This plate joins a robot's arm to its crosswise rails; 600 a year, for arms of both hands. In mm outward from the arms' mirror plane and up from the rails' mid-height, its back takes four guide blocks at (49 and 127, ±41.5) with M5 threads 6 deep at ±18 x ±16, a gearbox at (117, 139) with a 50 pilot and M5 on a 70 circle, a motor shelf with M6 at (21, 43 and 65, 93.5) and a striker with M5 at (32, 103 and 119, 0), the outer two holding a front belt post. Its front takes two guide blocks at (48, −94 and 141) with M4 at ±13 x ±13; an M8 home switch sits at (150, ±10) depending on the hand, sheet covers screw with M4 to the outer edge at 173.5 (96, 160 and 187 up) and to the top edge at 235.5 (145 and 165 outward), and the gearbox's pinion, 30 in front of the back face, pushes 1.3 kN vertically. The plate's own threads take the striker's M5 at 32, on the back a gap switch or its flag with M3 at (34, 173 and 183), and on the front an arm-up switch with M3 at (12 and 22, 8), a sensor box with M3 at (160, 100 and 170) and a lead clip with M4 at (88, 51.5). Air tubes and leads pass through a 25 hole at (154, 204), and the sensor box's cable through an 11 hole at (100, 76).

Opposite hands would normally mean two plates. Here every feature works from both faces, so one plate is simply turned over: the gearbox seat is chamfered on both sides, the rail-block holes are spot-faced on both sides, and both home switch positions are drilled.

The plate is 12 mm 6061-T6, laser-cut to outline. The gearbox seat and face holes are then milled, and the edge threads drilled in a jig. The pinion bends it with 1,330 N x 30 mm = 40 N m. Beside the gearbox bore 115 mm of width remains, so stress is about 15 MPa.

The thickness also leaves 4 mm on each side of the M4 threads in the edges, where the covers screw on. The 1 mm spot faces let an M5 x 16 screw reach 5 mm into the guide blocks' 6 mm threads.

The part in CadQuery (millimetres):

```python
"""Arm plate."""

import math
from itertools import product as combinations
import cadquery as cq


def about(middle, half):
    return middle - half, middle + half


PITCH = {3: 0.5, 4: 0.7, 5: 0.8, 6: 1, 8: 1.25, 10: 1.5, 12: 1.75, 20: 1.5}
CLEAR = {3: 3.4, 4: 4.5, 5: 5.5, 6: 6.6, 8: 9, 10: 11, 12: 14}
SPOT = {3: 6.5, 4: 8, 5: 9.5}  # counterbores for ISO 4762 heads
SKIN = 1.5
LEAD_IN = 0.4
GUIDE = {20: (44, 30, 77.5, 50.5, 18, 16, 6), 15: (34, 28, 61.4, 39.4, 13, 13, 5),  # width, height, length, steel length, holes along, across, deep
         "20 long": (44, 30, 92.2, 65, 25, 16, 6)}
SEAT = 0.5
REDUCER = {60: (62, 50, 70, 5, 10), 90: (90, 80, 100, 6, 15)}  # size: flange, pilot, bolt circle, screw, flange thickness
REDUCER_PILOT, REDUCER_CIRCLE = REDUCER[60][1:3]
MOUNT_T = 12  # every plate that carries a reducer
SWITCH_HOLES = about(0, 5)
XBEAM_H = 120
XBEAM_TOP = XBEAM_H / 2 - SEAT
XRAIL_Z = about(0, 41.5)
XDOGS = {"product": (-462, 10), "runner": (-160, -10)}
PLATE_EDGE, PLATE_TOP, PLATE_BOTTOM, DUCT_TOP = 173.5, 190, -119, 237
GUARD_KNEE = -5
GUARD_SCREWS = (96, 160)
CARRIAGE_PLATE = [(8, PLATE_BOTTOM, 3), (152, PLATE_BOTTOM, 3), (PLATE_EDGE, GUARD_KNEE + 2), (PLATE_EDGE, DUCT_TOP - SKIN, 4),
                  (132, DUCT_TOP - SKIN, 3), (132, PLATE_TOP, 6), (8, PLATE_TOP, 3)]
XBLOCK_X = (49, 127)
YBLOCK_Z = (-94, 141)
XDRIVE_X, SHELF_TOP, SHELF_SCREWS = 43, XBEAM_TOP + 40, (-22, 0, 22)
YDRIVE_X, YDRIVE_Z = 117, 139
STRIKER_SCREW = 32
HOME_X = 150
UP_SWITCH = (17, 8)
GAP_SWITCH = (34, 178)
LEAD_HOLE = (100, 76)
LEAD_CLIP_AT = (88, 42)
LEAD_CLIP_SCREW = 9.5
SENSOR_BOX_AT = (160, 135)
SENSOR_BOX_SCREWS = about(0, 35)
ARM_X = 48
LOOP_X = 109
POST_SCREWS = (-6, 10)
DUCT_SCREWS = (145, 165)
HORN_HOLE = (154, 204)
DUCT_SIDE_SCREW = 187


def grid(*axes):
    """Every point with these coordinates; each is a number or several."""
    return list(combinations(*[a if isinstance(a, (tuple, list)) else [a] for a in axes]))


def shifted(values, by):
    return [v + by for v in values]


def square(circle):
    """Either coordinate of four holes on a bolt circle."""
    return about(0, circle / math.sqrt(8))


def tap(body, workplane, points, d, depth):
    """Blind threads; the tap drill goes three pitches deeper."""
    return (body.copyWorkplane(workplane).pushPoints(points)
            .cboreHole(round(d - PITCH[d], 1), d, depth, depth + 3 * PITCH[d]))


def guide_holes(size, along, across_rail):
    """The two coordinates of the screws of guide blocks at these places."""
    return [v for a in along for v in about(a, GUIDE[size][4])], [v for a in across_rail for v in about(a, GUIDE[size][5])]


XBLOCK_SCREWS = guide_holes(20, XBLOCK_X, XRAIL_Z)
YBLOCK_SCREWS = guide_holes(15, YBLOCK_Z, [ARM_X])[::-1]
REDUCER_SCREWS = square(REDUCER_CIRCLE)
GAP_SCREWS = GAP_SWITCH[0], shifted(SWITCH_HOLES, GAP_SWITCH[1])
LEAD_CLIP_HOLE = LEAD_CLIP_AT[0], LEAD_CLIP_AT[1] + LEAD_CLIP_SCREW
SENSOR_BOX_HOLES = SENSOR_BOX_AT[0], shifted(SENSOR_BOX_SCREWS, SENSOR_BOX_AT[1])

middle = -MOUNT_T / 2
plate = (
    cq.Workplane("XZ", origin=(0, middle, 0))
    .polyline([corner[:2] for corner in CARRIAGE_PLATE]).close()
    .extrude(-MOUNT_T)
)
for x, z, radius in (c for c in CARRIAGE_PLATE if len(c) > 2):
    plate = plate.edges("|Y").edges(cq.selectors.NearestToPointSelector((x, 0, z))).fillet(radius)

# bores for the reducer, tubes and leads, chamfered on both sides
bores = ((YDRIVE_X, YDRIVE_Z), REDUCER_PILOT), (HORN_HOLE, 25), (LEAD_HOLE, 11)
for hole, d in bores:
    plate = plate.pushPoints([hole]).hole(d)
plate = (
    plate.edges("%CIRCLE")
    .filter(lambda e: round(e.radius() * 2, 3) in [d for _, d in bores])
    .chamfer(LEAD_IN)
)

# spot-faced on both sides: one arm has the plate turned over
plate = plate.pushPoints(grid(*XBLOCK_SCREWS)).cboreHole(CLEAR[5], SPOT[5], 1)
plate = plate.cut(
    cq.Workplane("XZ", origin=(0, -middle, 0))
    .pushPoints(grid(*XBLOCK_SCREWS)).circle(SPOT[5] / 2).extrude(1)
)

plate = (
    plate
    .pushPoints(grid(shifted(REDUCER_SCREWS, YDRIVE_X), shifted(REDUCER_SCREWS, YDRIVE_Z))).hole(CLEAR[5])
    .pushPoints(grid(shifted(POST_SCREWS, LOOP_X), 0)).hole(CLEAR[5])
    .pushPoints(grid(*YBLOCK_SCREWS)).hole(CLEAR[4])
    .pushPoints(grid(shifted(SHELF_SCREWS, XDRIVE_X), SHELF_TOP + middle)).hole(CLEAR[6])
    .pushPoints([(STRIKER_SCREW, 0)]).hole(5)
    .pushPoints(grid(shifted(SWITCH_HOLES, UP_SWITCH[0]), UP_SWITCH[1])).hole(3)
    .pushPoints(grid(*GAP_SCREWS) + grid(*SENSOR_BOX_HOLES)).hole(3)
    .pushPoints([LEAD_CLIP_HOLE]).hole(4)
    .pushPoints([(HOME_X, z) for _, z in XDOGS.values()]).hole(CLEAR[8])
)

plate = tap(plate, cq.Workplane("YZ", origin=(PLATE_EDGE, 0, 0)), grid(0, [*GUARD_SCREWS, DUCT_SIDE_SCREW]), 4, 8)
plate = tap(plate, cq.Workplane("XY", origin=(0, 0, DUCT_TOP - SKIN)), grid(DUCT_SCREWS, 0), 4, 8)

result = plate
```
